A plate closes a vacuum oven's front round the chamber's mouth; 2,000 a year. Take x from the cabinet's left, z from the bench. The cabinet's rim leaves room up to x 584 and from z 31 to 451; the control panel ends at x 138.5. Supports lie 1.21 mm behind the front, and the plate must be flush. The chamber, already in place, reaches 245 °C and must stay clear. Its flange, centred on (360, 235), is 328 x 303 mm with 39 mm corners and stands in front; the walls behind measure 305 x 280. A 333 x 308 gasket covers the joint. 3.5 mm tapping screws sit at x 300, z 38 and 444, and x 157 and 552, z 60 and 422. An M6 keeper passes at (158, 235), a hinge plate at x 526 to 576, z 443.9 to 446.9. Users wipe it with alcohol.

This plate sits beside a hot chamber and is wiped with alcohol, so I make it of bare 304 stainless, which has no paint to suffer. It is a flat laser-cut sheet, passivated. At 1.21 mm thick it fills the step in front of its supports and ends flush.

The opening is 329.2 x 304.2 mm. That is 0.6 mm larger all round than the flange, over which the plate has to pass from in front. Behind the flange it leaves 12 mm of air to the hot walls. The gasket overlaps the plate's edge by 1.9 mm and hides the gap. Outside, the plate measures 440.5 x 417 mm and keeps 1.5 mm from the cabinet's rim. Its upper right corner is cut away from x 525 and z 443.4, to let the hinge plate through. The screws have 4 mm holes, the keeper 6.6 mm.

The part in OpenSCAD (millimetres):

```openscad
// Front plate. The origin lies on the chamber's axis, at x 360 from the cabinet's left and z 235 from the bench,
// in the plate's front face; y runs toward the back.

$fn = 192;

GA20 = 0.91;
GA18 = 1.21;
GA11 = 3.04;
THICK_PLATE = 7.94;
// clearance holes by screw size
CLEAR_3_5 = 4;
CLEAR_6 = 6.6;
WIDTH = 590;
HEIGHT = 432;
FOOT_H = 25;
TOP = FOOT_H + HEIGHT;
CEILING = TOP - GA20;
RIM = 6;
SEAM = 1.5;
FACE_Z = [FOOT_H + RIM + SEAM, TOP - RIM - SEAM];
FRONT_PLATE_X = [142, WIDTH - RIM - SEAM];
RAIL_SCREW_X = 300;
RAIL_SCREW_Z = [FOOT_H + 13, TOP - 13];
MULLION_SCREWS = [for (z = [FOOT_H + 35, TOP - 35]) [157, z]];
POST_SCREWS = [for (p = MULLION_SCREWS) [552, p[1]]];
FRONT_SCREWS = concat([for (z = RAIL_SCREW_Z) [RAIL_SCREW_X, z]], MULLION_SCREWS, POST_SCREWS);
AXIS_X = 360;
AXIS_Z = 235;
ROOM_W = 300;
ROOM_H = 275;
ROOM_R = 25;
FLANGE_W = 14;
PIVOT_X = 208;
HINGE_X = [-42, 8];
HINGE_NOTCH_X = AXIS_X + PIVOT_X + HINGE_X[0] - 1;
UPPER_HINGE_TOP = CEILING - GA18 - THICK_PLATE;
LATCH_X = -202;
LATCH_Z = 24;
KEEPER_DROP = 24;
eps = 0.01;

// Extrudes an (x, z) profile from y0 to y1.
module upright(y0, y1) {
    translate([0, y1, 0])
        rotate([90, 0, 0])
            linear_extrude(y1 - y0)
                children();
}

module rounded_rectangle(w, h, r) {
    offset(r = r)
        square([w - 2 * r, h - 2 * r], center = true);
}

module block(x, y, z) {
    translate([x[0], y[0], z[0]])
        cube([x[1] - x[0], y[1] - y[0], z[1] - z[0]]);
}

// Holes toward the back through a sheet of that depth, at (x, z) points.
module drill(points, d, depth) {
    upright(-eps, depth + eps)
        for (p = points)
            translate(p)
                circle(d = d);
}

// The chamber's opening grown by offset, from y0 to y1.
module mouth(offset, y0, y1) {
    upright(y0, y1)
        rounded_rectangle(ROOM_W + 2 * offset, ROOM_H + 2 * offset, ROOM_R + offset);
}

// An upright round-cornered sheet from y toward the back.
module sheet(x, z, y, t, r = 1) {
    upright(y, y + t)
        translate([(x[0] + x[1]) / 2, (z[0] + z[1]) / 2])
            rounded_rectangle(x[1] - x[0], z[1] - z[0], r);
}

module plate() {
    difference() {
        sheet([for (x = FRONT_PLATE_X) x - AXIS_X], [for (z = FACE_Z) z - AXIS_Z], 0, GA18);
        mouth(FLANGE_W + 0.6, -eps, GA18 + eps);
        block([HINGE_NOTCH_X - AXIS_X, WIDTH - AXIS_X],
              [-eps, GA18 + eps],
              [UPPER_HINGE_TOP - GA11 - 0.5 - AXIS_Z, TOP - AXIS_Z]);
        drill([for (p = FRONT_SCREWS) [p[0] - AXIS_X, p[1] - AXIS_Z]], CLEAR_3_5, GA18);
        drill([[LATCH_X, LATCH_Z - KEEPER_DROP]], CLEAR_6, GA18);
    }
}

plate();
```
